- Holds a right-angle gearmotor inside a robot's hull, in line with the axle that it drives.
- Datum: inner face of the side plate; distances run inboard along the axle.
- Plate: 10 mm thick with a 60 mm bore. The axle's housing passes through it with a 60 mm spigot that ends 20.6 mm inboard.
- Gearbox: 90 mm square, its face at 46 mm, with a 60 mm register 3 mm high that points at the plate.
- Four M6 screws on a 74 mm circle, at 45° to the gearbox's sides, come through housing and plate and end in the gearbox.
- Plate and gearbox each have a hole for an 8 mm dowel, 10 mm deep, 37 mm from the axis and on the motor's side.
- Peak torque 145 N m. Side force up to 2.2 kN at the gearbox's middle, 90 mm from the datum.
- 50 a year.

Two 60 mm registers have to line up across a 46 mm gap, so one plain ring does the job. Its 60 mm bore takes the housing's spigot at one end and the gearbox's register at the other. Four loose spacers would centre neither.

The ring is turned from thick 6061 tube: faced, bored and parted off. The outside is 90 mm, the gearbox's own width, which leaves 4.7 mm of metal outside the 6.6 mm screw holes. The side force bends the ring with 2.2 kN × 90 mm = 198 N m, only 3.4 MPa on the full section.

Torque goes through dowels, as the screws have clearance. At 37 mm a dowel takes 145 / 0.037 = 3.9 kN, or 78 MPa in shear. Each face has a 7.98 mm reamed hole 11 mm deep. A 20 mm dowel pressed to its floor stands out 9 mm, which stays inside the 10 mm holes opposite.

CAD program (FreeCAD, mm):

```python
"""Motor mount. z points outboard, and z = 0 is the side plate's outer face: the brief's datum lies at z = -10."""

import math
import FreeCAD as App
import Part
from FreeCAD import Vector

SIDE_T = 10
CARTRIDGE_D = 60
CARTRIDGE_PCD = 74
MOUNT_D = 90
MOUNT_L = 46
MOUNT_PIN_IN = 11
CLEARANCE = {2.5: 2.9, 3: 3.4, 4: 4.5, 5: 5.5, 6: 6.6, 8: 9, 10: 11}


def sleeve(bore, outside, z0, z1, edge):
    base = Vector(0, 0, z0)
    tube = Part.makeCylinder(outside / 2, z1 - z0, base).cut(Part.makeCylinder(bore / 2, z1 - z0, base))
    rims = [e for e in tube.Edges if isinstance(e.Curve, Part.Circle)]
    return tube.makeChamfer(edge, rims)


def circle_of(pcd, count, z, start=0):
    angles = [math.radians(start + 360 * k / count) for k in range(count)]
    return [Vector(pcd / 2 * math.cos(a), pcd / 2 * math.sin(a), z) for a in angles]


MOUNT_FACE = -SIDE_T - MOUNT_L
mount = sleeve(CARTRIDGE_D, MOUNT_D, MOUNT_FACE, -SIDE_T, 1)
MOUNT_HOLES = [
    Part.makeCylinder(CLEARANCE[6] / 2, MOUNT_L + 2, p)
    for p in circle_of(CARTRIDGE_PCD, 4, MOUNT_FACE - 1, 45)
]
MOUNT_PINS = [
    Part.makeCylinder(7.98 / 2, MOUNT_PIN_IN + 1, Vector(-CARTRIDGE_PCD / 2, 0, z))
    for z in (-SIDE_T - MOUNT_PIN_IN, MOUNT_FACE - 1)
]  # dowels take the motor's torque

result = mount.cut(MOUNT_HOLES + MOUNT_PINS)
Part.show(result)
```
